A small shaft in a robot's wrist runs at up to 5,000 rpm in two ball bearings, 8 x 16 x 5 mm. Their inner rings are pressed on, one after the other. A ring between them must carry the press force, so that it never passes through the balls.

- Shaft between the bearings: at most Ø8.004 mm.
- Inner rings: Ø10.6 outside.
- The outer rings stand against a housing web 17.97 mm long, with a Ø13.5 bore through it.
- The bearings must end up without preload, with about 0.03 mm of axial float.
- Press force up to 1 kN.
- Two per robot, 800 a year.

Length is what matters. With a web of 17.97 mm, a ring of 18.00 mm holds the inner rings 0.03 mm further apart than the outer ones, which is the float asked for. Turning alone won't hold that, so both ends are ground to length, which also makes them parallel. A web just 0.03 mm too long would use up all the float, so 18.00 mm is only the nominal length: each housing's web is measured, its ring is ground 0.03 mm longer, and the two are kept together.

The bore is 8.1 mm, loose on the shaft, so the ring slides down by hand and can't jam askew. Outside it is 10.4 mm, just under the inner rings' 10.6, so it bears on them alone and clears the housing by 1.5 mm all round.

That leaves 33 mm² of section, and 1 kN gives 30 MPa. Plain C45 carries this easily and needs no hardening. It is blackened against rust.

CAD program (FreeCAD, mm):

```python
"""Bevel spacer."""

import FreeCAD as App
import Part
from FreeCAD import Vector

BEARINGS = {"688": (8, 10.6, 16, 5), "6005": (25, 32, 47, 12)}  # bore, inner ring, outside, width
BEVEL_BEARING_ZS = (21, 44)
BEVEL_SPACER = (10.4, 8.1, BEVEL_BEARING_ZS[0] + BEARINGS["688"][3], BEVEL_BEARING_ZS[1])  # between the inner rings: it takes the press's force past the balls


def ring(outer_d, inner_d, z0, z1):
    base = Vector(0, 0, z0)
    outer = Part.makeCylinder(outer_d / 2, z1 - z0, base)
    inner = Part.makeCylinder(inner_d / 2, z1 - z0, base)
    return outer.cut(inner)


result = ring(*BEVEL_SPACER)
Part.show(result)
```
